On the first axis of a robot arm, a servo motor drives a wheel of module 2 with 88 teeth, at a centre distance of 110 mm, and this part is the gear on the motor's shaft. Measured from the motor's flange face, the 22 mm shaft has its shoulder at 8 mm and its end at 55 mm, with a 6 mm key standing 2.5 mm proud and an M6 thread in the end; the wheel's teeth lie between 34 and 54 mm, in a greased pocket 56 mm wide and 65 mm deep. It runs at up to 2,700 rpm in both directions with 9.55 N m, and 28.7 N m at peak, and play must be small; 400 a year.

The centre distance fixes the teeth: 2 × 110 / 2 − 88 = 22. At peak they carry 28.7 / 0.022 = 1.3 kN, which over 20 mm of shared width bends them with about 100 MPa. That is mild, but the flanks reverse all day, so I use 16MnCr5, hobbed soft, case-hardened to 60 HRC and ground in the bore.

The teeth are 24 mm wide and overlap the wheel at both ends, so axial tolerances don't shorten the contact. Only 0.045 mm is taken off the tooth thickness for play.

Behind the teeth a hub of 36 mm reaches back to the shaft's shoulder. It is smaller than the root circle of 39 mm, so the hob runs out freely. The whole part is 47.5 mm long and ends 0.5 mm past the shaft, so that a washer under the end screw clamps the gear and not the shaft.

The part in build123d (millimetres):

```python
"""J1 pinion. Its z = 0 lies on the shaft's shoulder, 8 mm from the motor's flange face, and z runs toward the shaft's end."""

import math
from typing import NamedTuple
from build123d import *

PITCH = {3: 0.5, 4: 0.7, 5: 0.8, 6: 1, 8: 1.25, 10: 1.5, 12: 1.75, 14: 2}
CLEAR = {3: 3.4, 4: 4.5, 5: 5.5, 6: 6.6, 8: 9, 10: 11, 12: 13.5, 14: 15.5}
WAY = {"x": Vector(1, 0, 0), "y": Vector(0, 1, 0), "z": Vector(0, 0, 1)}
CUT = Mode.SUBTRACT


def plane(axis, at=0):
    """The plane across an axis. Its own coordinates are (y, z), (x, z) or (x, y)."""
    return {"x": Plane.YZ.offset(at), "y": Plane.XZ.offset(-at), "z": Plane.XY.offset(at)}[axis]


def polar(r, angle, about=(0, 0)):
    return about[0] + r * math.cos(math.radians(angle)), about[1] + r * math.sin(math.radians(angle))


def ring(d, count, first=0, about=(0, 0)):
    return [polar(d / 2, first + 360 * k / count, about) for k in range(count)]


class Holes(NamedTuple):
    """Holes that start at one level of an axis and run its way (1 or -1). With a pitch they are tapped."""
    axis: str
    at: float
    way: int
    spots: list
    d: float
    depth: float
    pitch: float = 0
    through: bool = False

    def mouths(self):
        return [Plane(plane(self.axis, self.at).from_local_coords(spot), z_dir=WAY[self.axis] * -self.way) for spot in self.spots]

    def threads(self):
        return [{"male": False, "d": self.d, "pitch": self.pitch, "from": list(m.origin), "to": list(m.origin - m.z_dir * self.depth)} for m in self.mouths()]


class Bolts(NamedTuple):
    """A set of screws along an axis: their heads bear at one level, and the tapped part begins at another."""
    size: int
    length: int
    axis: str
    head: float
    joint: float
    spots: list
    kind: str = "ISO4762"

    @property
    def way(self):
        return 1 if self.joint > self.head else -1

    def clear(self, depth=None):
        return Holes(self.axis, self.head, self.way, self.spots, CLEAR[self.size], depth or abs(self.joint - self.head), through=True)

    def tapped(self, through=0):
        return Holes(self.axis, self.joint, self.way, self.spots, self.size, through or self.length - abs(self.joint - self.head) + max(2, 1.6 * PITCH[self.size]), PITCH[self.size], bool(through))

    def seats(self, d, depth):
        return Holes(self.axis, self.head - self.way * depth, self.way, self.spots, d, depth, through=True)

    def moved(self, about=(0, 0), along=0):
        return self._replace(head=self.head + along, joint=self.joint + along, spots=[(u + about[0], v + about[1]) for u, v in self.spots])


class Servo(NamedTuple):
    """A bought servo motor with holding brake and multi-turn encoder; its flange face is at z = 0 and its shaft points up."""
    title: str
    frame: int
    ends: tuple  # how far flange, stator, brake and encoder housings and the round cap reach behind the face
    pilot: tuple
    circle: int
    screw: tuple
    shaft: tuple
    key: tuple  # wide, proud
    end_screw: int
    sockets: tuple  # power and encoder: across, behind the face, mouth from the axis, wide
    grams: tuple  # stator, rotor, brake, encoder

    def bolts(self, axis="z", face=0, way=1, about=(0, 0)):
        return Bolts(*self.screw, axis, face - way * self.ends[0], face, ring(self.circle, 4, 45, about))


LEAD_IN = 0.5
LARGE = Servo("AC servo motor 130 frame 220 V 3 kW 9.55 Nm", 130, (12, 112, 152, 188, 230), (110, 6), 145, (8, 25), (22, 55), (6, 2.5), 6,
              ((0, 133, 84, 26), (0, 168, 74, 19)), (7300, 2900, 1500, 600))
MODULE = 2
PINION_TEETH = 22
BACKLASH = 0.045
PINION_FACE = 24
PINION_HUB = 36
PINION_H = LARGE.shaft[1] - LARGE.pilot[1] - 1.5


def figure(corners, radius=0):
    """A closed outline through corners; a corner's third number is a radius of its own."""
    with BuildSketch() as outline:
        with BuildLine():
            Polyline(*[c[:2] for c in corners], close=True)
        make_face()
        for corner in corners:
            if r := corner[2] if len(corner) > 2 else radius:
                fillet(outline.vertices().sort_by_distance((*corner[:2], 0))[0], r)
    return outline.sketch


def toothed(module, teeth, backlash):
    """A wheel with involute teeth of 20 degrees."""
    pitch = module * teeth / 2
    base, tip, root = pitch * math.cos(math.radians(20)), pitch + module, pitch - 1.25 * module

    def half(r):
        roll = [math.tan(a) - a for a in (math.radians(20), math.acos(min(base / r, 1)))]
        return math.degrees((module * math.pi / 2 - backlash) / (2 * pitch) + roll[0] - roll[1])

    low, step = max(base, root), 360 / teeth
    with BuildLine() as tooth:
        for side in (-1, 1):
            ThreePointArc(*[polar(r, side * half(r)) for r in (low, (low + tip) / 2, tip)])
            if root < base:
                Line(polar(root, side * half(low)), polar(low, side * half(low)))
        ThreePointArc(polar(tip, -half(tip)), (tip, 0), polar(tip, half(tip)))
        Line(polar(root, half(low)), polar(root, step - half(low)))
    return Face(Wire([Rot(0, 0, step * k) * edge for k in range(teeth) for edge in tooth.edges()]))


def prism(axis, outline, a, b, draft=0, mode=Mode.ADD, place=Pos()):
    """Extrudes an outline along an axis from level a to level b."""
    extrude(place * plane(axis, a).location * outline, abs(b - a), dir=(place * Pos(WAY[axis] * (b - a))).position - place.position, taper=draft, mode=mode)


def turned(axis, profile, about=(0, 0), mode=Mode.ADD):
    """Revolves a profile of (radius, level) about an axis."""
    face = plane(axis)
    origin = face.from_local_coords(about)
    section = Plane(origin, face.x_dir, face.x_dir.cross(WAY[axis])).location * (figure(profile) if isinstance(profile, list) else profile)
    revolve(section, Axis(origin, WAY[axis]), mode=mode)


def keyed(d, key, play=0):
    """The section of a shaft with its parallel key (DIN 6885) or, with play, of the hub's bore. The key comes with the bought shaft and is one solid with it"""
    with BuildSketch() as outline:
        Circle(d / 2)
        Rectangle(d / 2 + key[1] + play, key[0], align=(Align.MIN, Align.CENTER))
    return outline.sketch


def through(spots, d, thick, pitch=None):
    return Holes("z", thick, -1, spots, d, thick, pitch or PITCH[d], True)


def steps(*rings, edge=LEAD_IN):
    """A stepped round face from (diameter, from, to), each outside corner chamfered; a negative edge does the same for a bore."""
    points = []
    for k, (d, a, b) in enumerate(rings):
        for level, other, inward in ((a, k - 1, 1), (b, k + 1, -1)):
            free = not 0 <= other < len(rings) or (d - rings[other][0]) * edge > 0
            corner = [(d / 2 - edge, level), (d / 2, level + inward * math.copysign(edge, b - a))] if free and d else [(d / 2, level)]
            points += corner[::inward]
    return points


class Wheel(NamedTuple):
    """A gear along z: its hub from z = 0, its teeth at the far end."""
    module: float
    teeth: int
    face: float
    long: float
    hub: float
    bore: float
    key: tuple
    backlash: float

    @property
    def tip(self):
        return self.module * (self.teeth + 2)

    def blank(self):
        return steps((self.hub, 0, self.long - self.face), (self.tip, self.long - self.face, self.long), edge=0.3), steps((self.bore, 0, self.long), edge=-LEAD_IN)


PINION = Wheel(MODULE, PINION_TEETH, PINION_FACE, PINION_H, PINION_HUB, LARGE.shaft[0], LARGE.key, BACKLASH)
wheel = PINION

with BuildPart() as piece:
    outside, hollow = wheel.blank()
    turned("z", outside[:3] + [(wheel.tip / 2 + 1, wheel.long - wheel.face), (wheel.tip / 2 + 1, wheel.long)] + hollow[::-1])
    prism("z", toothed(wheel.module, wheel.teeth, wheel.backlash), -1, wheel.long + 1, mode=Mode.INTERSECT)
    prism("z", keyed(wheel.bore, wheel.key, 0.3), 0, wheel.long, mode=CUT)

result = piece.part
```
